Chains of 6.35 mm pitch (3.3 mm bushes, 3.1 mm between the inner plates) carry the rubber lugs of a rescue robot's tracks. The wheel wanted here guides or drives one such chain, level with 40-tooth wheels further along the same straight run. From the chain's middle plane, the inner ring of a bearing begins 10.5 mm to one side in most of the wheel's places. That ring measures 17.9 mm outside, with a seal around it that must not be touched. The 15 mm axle has a round-ended 5 x 5 x 10 mm key, 3 mm deep in the axle and centred 4 mm from the plane on the same side. The wheel may have to pass 16 N m, or carry 320 N from the ground, in dry grit. It must not creep along the axle. There are twenty in each robot, which is short of mass, so 100 are made a year.

The level run fixes 40 teeth, 84.5 mm over the tips. Grit grinds the teeth, so I use C45 with nickel plating. At 16 N m the key, which stands 2 mm out of the axle and is straight over 5 mm, presses the hub with about 210 MPa. The hub bears that, as C45 yields only above 300 MPa.

The blank is turned with its hub in one piece; teeth and holes are then milled and the keyway broached. The teeth are 2.8 mm wide, for 0.3 mm of play in the chain, and thin to 1.6 mm at the tips so that they find their way between the plates.

The hub reaches 10.5 mm to the bearing. Its last 0.5 mm is a nose of 17.6 mm diameter, which meets the inner ring and stays off the seal. The hub is 28 mm across, which leaves 4.2 mm above the keyway for an M4 set screw that bears on the key and stops creep.

Ten 9 mm holes on a 57 mm circle take out 14 g, or 0.28 kg over the twenty.

The part in CadQuery (millimetres):

```python
"""Track sprocket."""

import math
import cadquery as cq

KEYWAYS = {3: (1.8, 1.4), 4: (2.5, 1.8), 5: (3, 2.3), 6: (3.5, 2.8)}  # DIN 6885: depth in the shaft and in the hub
LEAD_IN = 0.4
CHAIN_P = 6.35
BUSH_D = 3.3
TOOTH_W, SEAT_R, HUB_L, HUB_NOSE = 2.8, 1.72, 10.5, 0.5
HUB_SCREW_AT = 5.2
TRACK_TEETH, TIP_TEETH, IDLER_TEETH, DRIVE_TEETH, MOTOR_TEETH = 40, 20, 11, 24, 17
LIGHT_HOLES, LIGHT_HOLE_D, LIGHT_HOLE_R = 10, 9, 28.5
AXLE_D = 15
SMALL_AXLE_D = 8
SPROCKETS = {TRACK_TEETH: (AXLE_D, 28, 5), DRIVE_TEETH: (AXLE_D, 28, 5), MOTOR_TEETH: (12, 24, 4), TIP_TEETH: (SMALL_AXLE_D, 15, 0), IDLER_TEETH: (SMALL_AXLE_D, 15, 0)}  # bore, hub, key


def polar(r, degrees):
    return cq.Vector(r * math.cos(math.radians(degrees)), r * math.sin(math.radians(degrees)), 0)


def heading(v):
    return math.degrees(math.atan2(v.y, v.x))


def pitch_radius(teeth):
    return CHAIN_P / 2 / math.sin(math.pi / teeth)


def sprocket_radius(teeth):
    return round(CHAIN_P * (0.6 + 1 / math.tan(math.pi / teeth)), 1) / 2


def hub_keyway(bore, key, length=100):
    return cq.Workplane("XY").box(key, bore / 2 + KEYWAYS[key][1], length, centered=(True, False, True))


def bored_section(profile, bore):
    """The half section (r, z) of a round piece, to be revolved about z."""
    z0, z1, r = profile[0][1], profile[-1][1], bore / 2
    points = [(r, z0 + LEAD_IN), (r + LEAD_IN, z0), *profile, (r + LEAD_IN, z1), (r, z1 - LEAD_IN)]
    return cq.Workplane("XZ").polyline(points).close()


def sprocket_outline(teeth):
    """Teeth to ISO 606, with a gap centred on +y."""
    r, tip, flank, span = pitch_radius(teeth), sprocket_radius(teeth), 0.12 * BUSH_D * (teeth + 2), 65 - 45 / teeth
    end, centre = (cq.Vector(r, 0, 0) + polar(reach, 180 - span) for reach in (SEAT_R, SEAT_R + flank))
    corner = polar(tip, heading(centre) - math.degrees(math.acos((centre.Length**2 + tip**2 - flank**2) / (2 * centre.Length * tip))))
    bulge = centre + ((end + corner) * 0.5 - centre).normalized() * flank
    start = polar(tip, 90 - heading(corner))
    outline = cq.Workplane("XY").moveTo(start.x, start.y)
    for k in range(teeth):
        middle = 90 + k * 360 / teeth
        left, right = ([polar(p.Length, middle + side * heading(p)) for p in (end, bulge, corner)] for side in (1, -1))
        outline = (
            outline.threePointArc(right[1], right[0])
            .threePointArc(polar(r - SEAT_R, middle), left[0])
            .threePointArc(left[1], left[2])
            .threePointArc(polar(tip, middle + 180 / teeth), polar(tip, middle + 360 / teeth - heading(corner)))
        )
    return outline.close()


def sprocket_profile(teeth):
    """The blank: teeth about z = 0, thinned toward their tips, and the hub along +z with a nose for the bearing's inner ring."""
    bore, hub, _ = SPROCKETS[teeth]
    tip, w, thin, nose = sprocket_radius(teeth), TOOTH_W / 2, 0.6, bore / 2 + 1.3
    return [(tip - CHAIN_P / 2, -w), (tip, thin - w), (tip, w - thin), (tip - CHAIN_P / 2, w), (hub / 2, w), (hub / 2, HUB_L - HUB_NOSE), (nose, HUB_L - HUB_NOSE), (nose, HUB_L)]


teeth = TRACK_TEETH
holes = LIGHT_HOLES

bore, hub, key = SPROCKETS[teeth]
sprocket = bored_section(sprocket_profile(teeth), bore).revolve(360, (0, 0, 0), (0, 1, 0))
sprocket = sprocket.intersect(sprocket_outline(teeth).extrude(HUB_L + 1, both=True))
if holes:
    sprocket = sprocket.cut(
        cq.Workplane("XY")
        .polarArray(LIGHT_HOLE_R, 90 + 180 / holes, 360, holes)
        .circle(LIGHT_HOLE_D / 2)
        .extrude(TOOTH_W, both=True)
    )
if key:
    sprocket = sprocket.cut(hub_keyway(bore, key))
# set screw, on the key or flat
sprocket = sprocket.cut(
    cq.Workplane("XZ", origin=(0, 0, HUB_SCREW_AT)).circle((4 if key else 3) / 2).extrude(-hub)
)

result = sprocket
```
